- Rubber part of the seal on a wheel bearing's wheel side: keeps road spray and salt out and grease in.
- Datum: the hub's ground seal face, inboard positive.
- Carrier: a steel ring of 0.6 mm strip, 83.2 across, with a 74.4 hole. Its back is at +6.7 and its rim reaches to +1.5.
- Fixed outer ring: 84.5 bore from +1.0 to a shoulder at +7.5, where it narrows to 80.8. This joint must be watertight too, and the steel carrier must not rust.
- Turning hub: face flat from 72 to 83 across; a 67 mm cylinder from +2.5 to +7.1.
- Balls of 12.7 mm pass on a 68 circle at +13.5. Nothing may touch them.
- -30 to 100 °C, short peaks of 150; low cost.
- 200,000 a year.

Nitrile rubber suits grease and the normal temperature range at low cost; its life after 150 °C peaks must be tested. It is vulcanised on to the steel ring.

Because spray reaches this side, the rubber also runs over the steel's wet face, round its rim and down its outside. That jacket is 0.8 mm thick and 84.8 mm across, so the 84.5 bore squeezes it by 0.15 / 0.8 = 19%. A pad behind the steel stops on the ring's shoulder and sets the depth.

Three lips, each 0.9 mm thick, do the sealing. Two are moulded 0.5 mm longer than their room and press on the hub's face: the outer one meets dirt first, the inner one is the main seal. The third presses 0.35 mm on the 67 mm cylinder and holds the grease. As moulded it stands 1.3 mm from the balls. The hub swings it closer, so the web that carries it is set toward the wheel.

CAD program (OpenSCAD, mm):

```openscad
/*
Outboard lips. The rubber also covers the case's wet side, its rim and its outside, where it seals in the outer ring.

Z = 0 is the back of the steel case, 6.7 inboard of the hub's seal face, and Z points toward the wheel.
Only LAND_Z, RING_END and OUTBOARD_SEAL_Z count the other way, inboard from the hub's wheel end.
*/

$fn = 96;
TURNED_FN = 192;  // facets round Z

LAND_Z = 32.5;  // flange root on which the outboard seal runs
RING_END = 33.5;  // wheel end of the outer ring
EDGE = 0.5;  // chamfer on turned edges
SHOULDER_D = 67;
SEAL_BORE = 84.5;
CASE_HOLE = 74.4;
OUTBOARD_T = 0.6;
OUTBOARD_H = 5.2;
JACKET_T = 0.8;  // rubber round the outboard case
JACKET_FIT = 0.3;  // and its press fit
RUBBER_T = 0.9;
RADIAL_PRESS = 0.35;  // lips are drawn as moulded, into what they press
SIDE_PRESS = 0.5;
HEEL_BORE = 72.6;
HEEL_D = 79.2;
HEEL_H = 2.2;
LIP_ROOT_R = 35.3;
LIP_ROOT_Z = 1.75;
LIP_DROP = 0.7;  // added to LIP_ROOT_Z: sets the web and the grease lip further from the balls, toward which that lip swings when fitted
OUTBOARD_SEAL_Z = RING_END + EDGE + OUTBOARD_H;
JACKET_R = (SEAL_BORE + JACKET_FIT) / 2;
OUTBOARD_R = JACKET_R - JACKET_T;

function point(corner) = [corner[0], corner[1]];
function unit(v) = v / norm(v);

// Arc that rounds the right angle at p, between its neighbours a and b.
function rounded(a, p, b, radius) =
    let (u = unit(a - p), v = unit(b - p), steps = ceil($fn / 4))
    [for (i = [0:steps])
        let (t = 90 * i / steps)
        p + radius * (u * (1 - sin(t)) + v * (1 - cos(t)))];

// A half section about Z through corners [r, z], or [r, z, radius] where they are rounded.
module section(corners) {
    n = len(corners);
    polygon([for (i = [0:n - 1])
        let (corner = corners[i], p = point(corner))
        each len(corner) == 3
            ? rounded(point(corners[(i + n - 1) % n]), p, point(corners[(i + 1) % n]), corner[2])
            : [p]]);
}

// Half section of a seal's steel case.
module seal_case(r, height, t) {
    section([[CASE_HOLE / 2, 0], [r, 0, 3 * t], [r, height], [r - t, height],
             [r - t, t, 2 * t], [CASE_HOLE / 2, t]]);
}

module outboard_case() {
    seal_case(OUTBOARD_R, OUTBOARD_H, OUTBOARD_T);
}

// A heel that is bonded to the case, a web, and straight lips, each from its root's radius to the middle of its round tip.
// The case's half section is the child.
module seal_lips(heel, root_z, lips) {
    rotate_extrude($fn = TURNED_FN)
        difference() {
            union() {
                section(heel);
                for (lip = concat([[CASE_HOLE / 2, [LIP_ROOT_R, root_z]]], lips))
                    hull() {
                        translate([lip[0], root_z]) circle(d = RUBBER_T);
                        translate(lip[1]) circle(d = RUBBER_T);
                    }
            }
            children();
        }
}

shoulder = SHOULDER_D / 2 + RUBBER_T / 2 - RADIAL_PRESS;
land = OUTBOARD_SEAL_Z - LAND_Z - RUBBER_T / 2 + SIDE_PRESS;
inside = OUTBOARD_R - OUTBOARD_T - JACKET_T;
rim = OUTBOARD_H + JACKET_T;
jacket = [[HEEL_BORE / 2, 0], [HEEL_D / 2, 0], [HEEL_D / 2, -JACKET_T], [JACKET_R - 0.6, -JACKET_T], [JACKET_R, EDGE],
          [JACKET_R, rim, 0.5], [inside, rim, 0.5], [inside, HEEL_H + LIP_DROP, 0.5], [HEEL_BORE / 2, HEEL_H + LIP_DROP]];

seal_lips(jacket, LIP_ROOT_Z + LIP_DROP, [
    [LIP_ROOT_R, [shoulder, 0.6 + LIP_DROP]],  // grease lip on the hub's shoulder
    [LIP_ROOT_R, [LIP_ROOT_R + 1.5, land]],  // main lip on the flange root
    [LIP_ROOT_R + 2, [LIP_ROOT_R + 3.5, land]]  // dirt lip
]) outboard_case();
```
